- Job: idler and output gear in the open gear train of a toy car, and a general kit gear.
- Fits a cross axle 4.8 mm across with 1.8 mm arms, which it must grip by friction.
- Mates: acetal gears of 36 teeth, module 1, at 24 mm centres; in one place a second gear of this same kind at 12 mm.
- Other models use it at right angles too.
- Fixed parts or bushes lie against both faces, 8.2 mm apart.
- Worst torque on its axle 0.11 N m, at the output. As an idler it passes a tooth force of up to 33 N when a child wrenches a wheel. No grease.
- Yearly need: 180,000.

Both centre distances give the same answer, 12 teeth at module 1. The tooth force at the output is 0.11 / 0.006 = 18 N, so the idler's 33 N is the worst. From the tooth root, at 4.75 mm radius, to the tip of the axle's arms there is 2.35 mm of solid plastic, so the body needs no ribs or hub.

I choose PA6 because most of its mates are acetal. Where two of these gears meet, nylon runs on nylon without grease; that mesh will wear first and needs a life test.

The gear is 7.8 mm wide and bevelled toward both faces for right-angle drives, with the parting line through the crown of the teeth. Its cross hole is 0.03 mm tight in the middle. Both faces can rub on neighbours, so the gate sits 0.6 mm deep in a small well between two arms of the hole.

The part in CadQuery (millimetres):

```python
"""Small gear."""

import math
import cadquery as cq

BEAM_T = 7.8
AXLE = 4.8
ARM = 1.8
AXLE_GRIP = 0.03
GATE_WELL = 0.6  # a gate on a running face lies so deep
DRAFT = 0.6
SLOPE = math.tan(math.radians(DRAFT))
HALF = BEAM_T / 2
MODULE = 1
SMALL = 12
GEAR_CROWN = 2.6


def turned(*points):
    """A solid of revolution about z, from (radius, z) corners."""
    return cq.Workplane("XZ").polyline(points).close().revolve(360, (0, 0, 0), (0, 1, 0))


def post(d, root, tip, draft=DRAFT):
    """A drafted round boss."""
    return turned((0, root), (d / 2, root), (d / 2 - math.tan(math.radians(draft)) * abs(tip - root), tip), (0, tip))


def cross(plane, d=AXLE, arm=ARM):
    r, h = d / 2, arm / 2
    x = math.sqrt(r**2 - h**2)
    return (
        plane.moveTo(x, -h)
        .threePointArc((r, 0), (x, h))
        .lineTo(h, h)
        .lineTo(h, x)
        .threePointArc((0, r), (-h, x))
        .lineTo(-h, h)
        .lineTo(-x, h)
        .threePointArc((-r, 0), (-x, -h))
        .lineTo(-h, -h)
        .lineTo(-h, -x)
        .threePointArc((0, -r), (h, -x))
        .lineTo(h, -h)
        .close()
    )


def teeth(count, module, shift=0.0, addendum=0.9):
    """Outline of an involute gear of 20 degrees with a tooth on +x; each tooth is 0.1 module thin for backlash."""
    angle = math.radians(20)
    pitch = module * count / 2
    base, tip, root = pitch * math.cos(angle), pitch + module * (addendum + shift), pitch - module * (1.25 - shift)
    involute = lambda a: math.tan(a) - a
    half = lambda r: (math.pi / 2 + 2 * shift * math.tan(angle) - 0.1) / count + involute(angle) - involute(math.acos(min(base / r, 1)))
    start, step = max(base, root), 2 * math.pi / count
    middle = (start + tip) / 2
    outline = cq.Workplane("XY").moveTo(root * math.cos(half(root)), -root * math.sin(half(root)))
    for k in range(count):
        at = lambda r, a: (r * math.cos(k * step + a), r * math.sin(k * step + a))
        if root < base:
            outline = outline.lineTo(*at(base, -half(base)))
        outline = (
            outline.threePointArc(at(middle, -half(middle)), at(tip, -half(tip)))
            .threePointArc(at(tip, 0), at(tip, half(tip)))
            .threePointArc(at(middle, half(middle)), at(start, half(start)))
        )
        if root < base:
            outline = outline.lineTo(*at(root, half(root)))
        outline = outline.threePointArc(at(root, step / 2), at(root, step - half(root)))
    return outline.close()


def double_bevel(count):
    """Blank of a gear that is full height in the middle and bevelled toward both faces."""
    r = MODULE * count / 2
    side = [(r + 1.2, GEAR_CROWN / 2), (r + 0.3, GEAR_CROWN / 2 + 0.5), (r - 0.8, HALF), (0, HALF)]
    return turned(*[(x, -z) for x, z in side[::-1]], *side)


SMALL_GATE = (2.2, 2.2)

# Cross hole along z that grips an axle at its waist.
wider = 2 * SLOPE * HALF - AXLE_GRIP
half_hole = cross(cq.Workplane("XY", origin=(0, 0, -HALF)), AXLE + wider, ARM + wider).extrude(HALF, taper=DRAFT)

result = (
    teeth(SMALL, MODULE)
    .extrude(HALF, both=True)
    .intersect(double_bevel(SMALL))
    .cut(post(2.2, HALF, HALF - GATE_WELL, 10).translate((*SMALL_GATE, 0)))
    .cut(half_hole)
    .cut(half_hole.mirror("XY"))
)
```
